- Holds the needle on which a compass card turns, upright in the middle of a thin bowl.
- Datum: the top of the bowl's floor.
- Floor: 0.61 mm thick, with a 2.1 mm hole.
- Needle: 0.8 mm in diameter, 6 mm long. Its point must stand 6.25 mm above the datum.
- A locking eye surrounds the needle; its underside rests 2.3 mm above the datum.
- The case's back lies 2.2 mm below the floor's underside.
- Load: a 2 g card, plus jolts. The needle must neither sink nor lean.
- Non-magnetic, since a magnet swings just above.
- 20,000 a year.

The needle's height decides whether the card clears glass and lock, so I let a blind hole set it. Its floor lies 0.25 mm above the datum, and 0.25 + 6 gives the 6.25 mm. The hole is 1.75 mm deep, over twice the needle's diameter, which keeps the needle upright.

The boss is turned from brass that can be squeezed and riveted without cracking: the body is crimped onto the needle, and the tail is headed under the floor. The body is 3 mm across, with a 0.5 mm chamfer, and seats on the floor round the hole. Its height of 2 mm leaves 0.3 mm under the eye. The 2 mm tail passes through the floor and ends in a head 2.6 mm across and 0.3 mm thick.

The part in FreeCAD (millimetres):

```python
"""Boss. The floor of its blind hole sets the point's height."""

import FreeCAD as App
import Part
from FreeCAD import Vector

BOWL_T = 0.61
FLOOR_Z = 3.4
BOSS_D = 3
BOSS_H = 2
BOSS_CHAMFER = 0.5
BOSS_TAIL_D = 2
BOSS_HEAD = (2.6, 0.3)
PIVOT_D = 0.8
PIVOT_L = 6
POINT_Z = 9.65
PIVOT_FOOT = POINT_Z - PIVOT_L - FLOOR_Z

body = Part.makeCylinder(BOSS_D / 2, BOSS_H - BOSS_CHAMFER)
chamfer = Part.makeCone(
    BOSS_D / 2,
    BOSS_D / 2 - BOSS_CHAMFER,
    BOSS_CHAMFER,
    Vector(0, 0, BOSS_H - BOSS_CHAMFER),
)
tail = Part.makeCylinder(BOSS_TAIL_D / 2, BOWL_T, Vector(0, 0, -BOWL_T))
head = Part.makeCylinder(
    BOSS_HEAD[0] / 2, BOSS_HEAD[1], Vector(0, 0, -BOWL_T - BOSS_HEAD[1])
)
hole = Part.makeCylinder(PIVOT_D / 2, BOSS_H - PIVOT_FOOT, Vector(0, 0, PIVOT_FOOT))

boss = body.multiFuse([chamfer, tail, head]).cut(hole).removeSplitter()

result = boss
Part.show(result)
```
